- Core of a drone's propeller blade that turns clockwise, seen from above. The rest of the blade, in PA6-GF30, is moulded over it.
- Datum: the blade bolt's axis and mid-thickness; x runs to the tip.
- Finished blade, as x: chord ahead of the axis / behind it / thickness / pitch:
  - 55: 25 / 25 / 15 / 0°
  - 180: 36 / 65 / 12 / 18°
  - 420: 34 / 65 / 9.6 / 12°
  - 680: 19 / 45 / 5.6 / 8°
- It rises 3° toward the tip. Past x 680 it is thin enough to mould solid.
- Root: 60 wide and 16 thick round the bolt, with a steel bush of 18 × 15.8 glued in.
- Anything moulded here may be 6 mm thick at most, or voids form.
- The core must not shift in the second mould.
- Load: 14 kN along x at 2,400 rpm, shared with the overmoulding.
- 8,000 a year.

The blade is up to 16 mm thick, and one shot may be 6. So the thickness is split in three: the spar takes 36 %, which is 5.8 at the root and 4.3 at x 180, and leaves skins of similar thickness on both sides. It ends at x 680.

The same PA6-GF30 lets the second shot bond to the first, and both shrink alike. Along most of the span the spar fills the blade's chord from 5 to 72 %, where the section is thick. Its leading edge faces −y, for clockwise turning.

Two features hold its height in the second mould. A ring, 24 across, has the root's full 16 mm, so both mould faces grip it. Pips at x 215, 430 and 640 reach the blade's surfaces and stop the thin part from bending up or down under the melt. A pin of the second mould fills the ring's hole and places the root. Alone, it would leave the core free to turn: the ring is round, so uneven melt could swing the core about the bolt's axis, and its front edge lies only 3 to 5 mm inside the blade's. So the pips at x 430 and 640 each have a blind slot from below, 5 along x, 2.2 wide and 3 deep, for a fixed 2 mm pin in the second mould, which has 0.1 of play on each side. These two pips are 8 along x and 5 wide, which leaves walls of 1.4 beside the slot. At 4 wide, like the round pip at x 215, the walls would be 0.9, and the melt could press them in. The slots leave 1.5 of play each way along x, since shrinkage that strays by 0.1 % already moves the outer pip by 0.6. They stay open in the blade's underside, and take 2 % of its section at x 640. The overmoulding's designer is asked for the two pins, 2.5 high, and for openings of 8 × 5 round these pips. The ring is moulded with an undersize hole, then drilled to 18.1 for the bush and its glue.

The part in CadQuery (millimetres):

```python
"""CW spar."""

import math
import cadquery as cq

SIDES = (1, -1)


def cos(a):
    return math.cos(math.radians(a))


def tan(a):
    return math.tan(math.radians(a))


PROP_D = 1727
BLADE_BOLT_X = 66
ROOT_R = 30
ROOT_T = 16
ROOT_SLEEVE_D = 18
BLADE_L, ROOT_L, CONING = PROP_D / 2 - BLADE_BOLT_X, 50, 3  # at this cone, spin takes the bending out of the root
BLADE_ROWS = [(30, 24, 24, 15, 0), (55, 25, 25, 15, 0), (85, 27, 35, 14.2, 8), (125, 31, 51, 13, 15), (180, 36, 65, 12, 18), (250, 38, 70, 11.4, 16.5), (330, 37, 69, 10.6, 14),
              (420, 34, 65, 9.6, 12), (510, 30, 58, 8.5, 10.5), (600, 25, 51, 7.2, 9), (680, 19, 45, 5.6, 8), (740, 12, 41, 4, 7.5), (775, 3, 38, 2.9, 7), (BLADE_L, -12, 34, 2, 6.5)]
BLADE_EDGE = 1
SPAR_ROWS, SPAR_SHARE, SPAR_SKIN, SPAR_RING_D, SPAR_PIPS, SPAR_PIP_D = BLADE_ROWS[:11], 0.36, 4, 24, (215, 430, 640), 4  # ring and pips hold its height in the second mould
KEY_PIP, KEY_SLOT, KEY_FLOORS = (8, 5), (5, 2.2), {430: 20.7, 640: 32.3}  # a mould pin in each slot holds the spar sideways; x: height of the slot's floor, 3 above the blade's underside


def chord_ends(row, hand):
    """Leading and trailing edge of a station; hand 1 turns anticlockwise, seen from above."""
    x, ahead, behind, _, pitch = row
    rise = max(x - BLADE_ROWS[1][0], 0) * tan(CONING)
    return cq.Vector(x, hand * ahead, rise + ahead * tan(pitch)), cq.Vector(x, -hand * behind, rise - behind * tan(pitch))


def aerofoil(row, hand, spar):
    nose, tail = chord_ends(row, hand)
    wing = min(max((row[0] - BLADE_ROWS[1][0]) / 90, 0), 1)  # the oval shank flows into a cambered section
    start, end, thick = (0.08 - 0.03 * wing, 0.92 - 0.2 * wing, SPAR_SHARE * row[3]) if spar else (0, 1, row[3])
    faces = []
    for side in SIDES:
        points = []
        for k in range(11):
            u = (1 - cos(18 * k)) / 2
            full = (1 - wing) * 2 * math.sqrt(u * (1 - u)) + wing * 3.08 * math.sqrt(u) * (1 - u) ** 1.5
            t = start + (end - start) * u
            camber = wing * 0.03 * (row[1] + row[2]) * 4 * t * (1 - t)
            points.append(nose + (tail - nose) * t + cq.Vector(0, 0, camber + side * (BLADE_EDGE + (thick - BLADE_EDGE) * full) / 2))
        faces.append(cq.Edge.makeSpline(points, parameters=list(range(11))))
    upper, lower = faces
    return cq.Wire.assembleEdges([
        upper,
        cq.Edge.makeLine(upper.endPoint(), lower.endPoint()),
        lower,
        cq.Edge.makeLine(lower.startPoint(), upper.startPoint()),
    ])


def blade_loft(hand, spar=False):
    rows = SPAR_ROWS if spar else BLADE_ROWS
    return cq.Workplane(obj=cq.Solid.makeLoft([aerofoil(row, hand, spar) for row in rows]))


def blade_root(inset, thick):
    r, length, corner = ROOT_R - inset, ROOT_L - inset, 12 - inset
    return (
        cq.Workplane("XY")
        .moveTo(0, -r)
        .lineTo(length - corner, -r)
        .tangentArcPoint((length, corner - r), relative=False)
        .lineTo(length, r - corner)
        .tangentArcPoint((length - corner, r), relative=False)
        .lineTo(0, r)
        .threePointArc((-r, 0), (0, -r))
        .close()
        .extrude(thick / 2, taper=2)
        .mirror("XY", union=True)
    )


def long_post(x, size, z0, z1):
    """An upright post with round ends; size is its length along x and its width."""
    return cq.Workplane("XY", origin=(x, 0, z0)).slot2D(*size).extrude(z1 - z0)


def spar_pip(x):
    if x in KEY_FLOORS:
        return long_post(x, KEY_PIP, -ROOT_T, 3 * ROOT_T)
    return cq.Workplane("XY", origin=(x, 0, -ROOT_T)).circle(SPAR_PIP_D / 2).extrude(4 * ROOT_T)


def spar_body(hand):
    ring = cq.Workplane("XY").circle(SPAR_RING_D / 2).extrude(ROOT_T / 2, taper=2).mirror("XY", union=True)
    return ring.union(blade_root(SPAR_SKIN, SPAR_SHARE * ROOT_T)).union(blade_loft(hand, spar=True))


def spar_moulding(hand):
    part = spar_body(hand)
    blade = blade_loft(hand)
    for x in SPAR_PIPS:
        part = part.union(spar_pip(x).intersect(blade))
    for x, floor in KEY_FLOORS.items():
        part = part.cut(long_post(x, KEY_SLOT, -ROOT_T, floor))
    return part


hand = -1

blade_eye = cq.Workplane("XY").cylinder(2 * ROOT_T, (ROOT_SLEEVE_D + 0.1) / 2)

result = spar_moulding(hand).cut(blade_eye)
```
